When a gripper is changed on a robot's flange, it should come back to the same centre. This small part, fixed in the gripper, does that.

- Robot flange: a recess 80 mm across (nominal, H7) and 8 deep, in a flat face.
- Gripper plate: 10 thick, with a reamed 25 mm hole at its centre. Plate and flange meet face to face.
- Six screws hold the gripper and a separate pin sets its angle, so this part only centres. If the screws work loose it must hold 1.3 kN sideways.
- It must stay in the gripper when that is taken off, and go in by hand without jamming.
- 40 a year.

One turned piece of C45 covers both diameters in line with each other: a disc for the recess and a stem for the plate.

The disc is 79.96 mm, at least 0.04 under the recess, so it slips in by hand and still centres within a few hundredths. It is 7 mm thick in a recess 8 deep. That last millimetre makes sure that the plate seats on the flange's face and not on the disc.

The stem is 25.04, pressed into the 25 mm hole, so the part stays with the gripper without a screw. At 9 mm long it ends 1 mm inside the 10 mm plate, with nothing proud underneath. A sideways 1.3 kN shears the stem at under 3 MPa. Edges have a 1 mm chamfer, which leads the disc into the recess and the stem into its hole.

CAD program (OpenSCAD, mm):

```openscad
// Centring spigot.

$fn = 96;

start = -9;
outside = [[25.04, 0], [79.96, 7]];  // (diameter, end) for each step
edge = 1;

// A step of diameter d from z0 to z1, chamfered at its free edges.
module step(d, z0, z1, low = edge, high = edge) {
    r = d / 2;
    rotate_extrude()
        polygon(concat(
            [[0, z0], [r - low, z0]],
            low > 0 ? [[r, z0 + low]] : [],
            high > 0 ? [[r, z1 - high]] : [],
            [[r - high, z1], [0, z1]]
        ));
}

union() {
    // the spigot runs on into the flange
    step(outside[0][0], start, outside[0][1] + edge, high = 0);
    step(outside[1][0], outside[0][1], outside[1][1]);
}
```
